Holes are punched in a plastic trim along an axis that leans 12° back from upright. This part holds the die's seat above a steel foot plate and lets the 6 mm slugs drop out below.

Datum: the top of the foot plate, at the centre of its 40 mm slug hole.

- The seat is a steel plate, 82 x 60 mm, with a 10 mm hole. Its underside is square to the punching axis and centred 182.3 mm directly above the datum.
- The punch pushes with up to 3 kN along its axis, down and forward. The seat should shift less than 0.05 mm.
- A nest block stands 28.7 mm in front of the datum, and another post 56 mm to one side.

Two are needed a year.

The part has to be a column and a slug pipe at once, so I use box tube: S235, 50.8 mm square with a 3.175 mm wall. The slugs fall down its 44.45 mm bore, which is wider than the hole in the foot.

It's sawn square at the bottom and at 12° on top, 182.3 mm long on its axis, with the longer side in front. The seat then lies flat on the cut. Both ends are welded.

The slanted thrust has a forward part of 3,000 x sin 12° = 624 N. Over 182 mm this bends the tube by about 0.03 mm, and the stress at the foot is about 20 MPa with the direct load.

The tube's front face is 25.4 mm from the axis, which clears the nest block at 28.7 mm. The gap is only 3.3 mm, and the front weld at the foot lies in it, so that weld is ground back to a 2 mm leg before the block goes on. Its stress is then still under 50 MPa. A 76.2 mm tube would be stiffer, but would run into it.

The model, in CadQuery:

```python
"""Inner die post, standing on the brief's datum. The tube's own X points to the back; in the die positions below, Y does."""

from math import cos, radians, tan
import cadquery as cq

P13 = 12.7
P19 = 19.05
TUBE = 76.2
MID_TUBE = 50.8
THIN_WALL = 3.175
HALF = TUBE / 2
STAND_Z = 588
STAND_TOP = STAND_Z + HALF
CAR_HEIGHT = 40
DIE_LENGTH = 25
DIE_STACK = DIE_LENGTH + P13
RAIL_Z = STAND_TOP + P13
PAD_Z = RAIL_Z + CAR_HEIGHT
PALLET_Z = PAD_Z + P19 + HALF
DECK_Z = PALLET_Z + HALF + P13
END_Z = DECK_Z + P19
INNER_DIE, INNER_TILT = (600, 790, 1025), 12

POST_TOP_Z = INNER_DIE[2] - DIE_STACK * cos(radians(INNER_TILT))


def tube(length, size, wall, end=0):
    """Box tube along Z; end is its top mitre."""
    bore_size = size - 2 * wall
    bore = cq.Workplane("XY").rect(bore_size, bore_size).extrude(length + size).edges("|Z").fillet(wall)
    rise = size * tan(radians(end))
    mitre = (
        cq.Workplane("XZ")
        .polyline([
            (-size, length - rise),
            (size, length + rise),
            (size, length + 2 * size),
            (-size, length + 2 * size),
        ])
        .close()
        .extrude(size, both=True)
    )
    return (
        cq.Workplane("XY")
        .rect(size, size)
        .extrude(length + size)
        .edges("|Z")
        .fillet(2 * wall)
        .cut(bore)
        .cut(mitre)
    )


result = tube(POST_TOP_Z - END_Z, MID_TUBE, THIN_WALL, end=-INNER_TILT)
```
